Please design the floor and side walls of a closed box, the body of a solar panel cleaning robot. Datum: the glass under mid-machine; x right, y forward, z up, mm.

Track plates lie on x = ±142, each held by closed-end M6 press nuts at (y, z) = (−200, 71) and (0, 83). Inside each wall a drive bolts up, its face and screws bedded in sealant, at y 246, z 71, with a 50 mm housing and four M5 on a 62 circle at 45°; its peak is 20 N·m. A welded strip, 278 wide, closes rear, top and front: y ±315, standing on z 36, top at 156, front edge bevelled 36 × 36. The drives, 190 long and 78 wide, enter from below between y 92 and 282. Their cover, on a foam gasket, has closed-end M4 press nuts at x ±55, y 88, 190, 292. Press studs: M5 at x ±98, y −33 and −11; M4 at x 0 and ±94, y −234 and −142. Hosed outdoors. 200 a year.

The body must stay watertight and hold both drives square. I fold floor and walls from one sheet of 5052-H32, 3 mm thick, with two bends of 4 mm inside radius. The lower side edges then have no seam, and the only long welds are those to the closing strip. The walls follow that strip, bevel included.

The 50.4 mm wall holes clear the housings by 0.2 all round, so they do not locate them. The sealant under each drive's face shuts that gap and the four screw holes. At peak torque the four drive screws share 20 N·m at 31 mm radius, 161 N each.

The floor opening is 90 × 200 with 9 mm corners, which leaves a drive 6 mm at each side, 2 at the rear and 8 at the front. Holes for press nuts are 8.7 mm for M6 and 5.4 for M4. They are drilled to size after the laser, because the nuts need a close hole to grip and seal.

The model, in FreeCAD:

```python
"""Hull tub. Floor and side walls."""

import math
import FreeCAD as App
import Part
from FreeCAD import Vector

HULL_T, HULL_BEND = 3, 4
CLEAR = {3: 3.4, 4: 4.5, 5: 5.5, 6: 6.6, 8: 9}
CLINCH_HOLE = {3: 4.2, 4: 5.4, 5: 6.4, 6: 8.7}
HULL_X, HULL_Y = 142, 315  # half the width and length
HULL_Z, DECK_Z = 33, 156
BEVEL = 36
FLOOR_Z = HULL_Z + HULL_T
BELLY_Y = 190
BELLY_HATCH = (90, 200)
BELLY_PITCH = (110, 102)
BELLY_CORNER = 9
WHEEL_Y = 246
WHEEL_Z = 71
FRAME_SCREWS = [(-200, 71), (0, 83)]
GEARBOX_PCD = 62
HOUSING_D = 50
BATTERY_Y = -22
STUD_X = 98
STUD_PITCH = 22
BOARD_Y = -188
BOARD_HOLES = [(x, y) for x in (-94, 0, 94) for y in (-46, 46)]
X = Vector(1, 0, 0)
Z = Vector(0, 0, 1)
SIDES = (-1, 1)


def outline(corners):
    """A face through corners (x, y), or (x, y, radius) where they are rounded."""
    points, runs = [Vector(c[0], c[1], 0) for c in corners], []
    for k, corner in enumerate(corners):
        p, radius = points[k], corner[2] if len(corner) > 2 else 0
        back = (points[k - 1] - p).normalize()
        on = (points[(k + 1) % len(points)] - p).normalize()
        half = back.getAngle(on) / 2
        reach = radius / math.tan(half)
        middle = p + (back + on).normalize() * (radius / math.sin(half) - radius) if radius else None
        runs.append((p + back * reach, middle, p + on * reach))
    edges = []
    for k, (start, middle, end) in enumerate(runs):
        if (start - runs[k - 1][2]).Length > 1e-6:
            edges.append(Part.LineSegment(runs[k - 1][2], start).toShape())
        if middle is not None:
            edges.append(Part.Arc(start, middle, end).toShape())
    return Part.Face(Part.Wire(edges))


def beside(points, offset):
    """The points of a line that runs so far to the right of the given one."""
    points = [Vector(x, y, 0) for x, y in points]
    rights = [(b - a).normalize().cross(Z) for a, b in zip(points, points[1:])]
    return [p + (m + n) * (offset / (1 + m.dot(n))) for p, m, n in zip(points, rights[:1] + rights, rights + rights[-1:])]


def bent(points, thickness, radius):
    """Section of a bent strip: one face runs through the points, and the sheet lies to their right."""
    left, right = [Vector(x, y, 0) for x, y in points], beside(points, thickness)
    turns = [0, *((b - a).cross(c - b).z for a, b, c in zip(left, left[1:], left[2:])), 0]

    def side(line, way):
        return [(p.x, p.y, (radius + thickness * (way * turn < 0)) * bool(turn)) for p, turn in zip(line, turns)]

    return outline(side(left, 1) + side(right, -1)[::-1])


def holes(diameter, points, way, depth):
    """Plain holes from the points along the way."""
    return [Part.makeCylinder(diameter / 2, depth, Vector(*p), way) for p in points]


def on_circle(diameter, start=45, centre=(0, 0)):
    """Four places on a bolt circle."""
    return [(centre[0] + diameter / 2 * math.cos(a), centre[1] + diameter / 2 * math.sin(a)) for a in (math.radians(start + 90 * k) for k in range(4))]


def grid(pitch, centre=(0, 0)):
    return [(centre[0] + a * pitch[0] / 2, centre[1] + b * pitch[1] / 2) for a in SIDES for b in SIDES]


GEARBOX_HOLES = on_circle(GEARBOX_PCD, centre=(WHEEL_Y, WHEEL_Z))
TRAY_STUDS = grid((2 * STUD_X, STUD_PITCH), (0, BATTERY_Y))
BOARD_STUDS = [(x, BOARD_Y + y) for x, y in BOARD_HOLES]
BELLY_SCREWS = [(s * BELLY_PITCH[0] / 2, k * BELLY_PITCH[1]) for s in SIDES for k in (-1, 0, 1)]
DECK_LINE = [(-HULL_Y, FLOOR_Z), (-HULL_Y, DECK_Z), (HULL_Y - BEVEL, DECK_Z), (HULL_Y, DECK_Z - BEVEL), (HULL_Y, FLOOR_Z)]

section = bent([(HULL_X, DECK_Z), (HULL_X, HULL_Z), (-HULL_X, HULL_Z), (-HULL_X, DECK_Z)], HULL_T, HULL_BEND)
section.Placement = App.Placement(Vector(0, -HULL_Y, 0), App.Rotation(X, 90))
tub = section.extrude(Vector(0, 2 * HULL_Y, 0))

side = outline([(-HULL_Y, 0), *[(*p, HULL_BEND + HULL_T) for p in DECK_LINE[1:-1]], (HULL_Y, 0)])
side.Placement = App.Placement(Vector(-HULL_X - 1, 0, 0), App.Rotation(Vector(1, 1, 1), 120))
tub = tub.common(side.extrude(Vector(2 * (HULL_X + 1), 0, 0)))

cuts = holes(HOUSING_D + 0.4, [(-HULL_X, WHEEL_Y, WHEEL_Z)], X, 2 * HULL_X)
cuts += holes(CLEAR[5], [(-HULL_X, *p) for p in GEARBOX_HOLES], X, 2 * HULL_X)
cuts += holes(CLINCH_HOLE[6], [(-HULL_X, *p) for p in FRAME_SCREWS], X, 2 * HULL_X)

w, l = BELLY_HATCH[0] / 2, BELLY_HATCH[1] / 2
hatch = outline([(x, y, BELLY_CORNER) for x, y in ((-w, -l), (w, -l), (w, l), (-w, l))])
hatch.translate(Vector(0, BELLY_Y, HULL_Z))
cuts.append(hatch.extrude(Vector(0, 0, HULL_T)))
cuts += holes(CLINCH_HOLE[4], [(x, BELLY_Y + y, HULL_Z) for x, y in BELLY_SCREWS], Z, HULL_T)

cuts += holes(5, [(*p, HULL_Z) for p in TRAY_STUDS], Z, HULL_T)  # press-in studs
cuts += holes(4, [(*p, HULL_Z) for p in BOARD_STUDS], Z, HULL_T)

result = tub.cut(cuts)
Part.show(result)
```
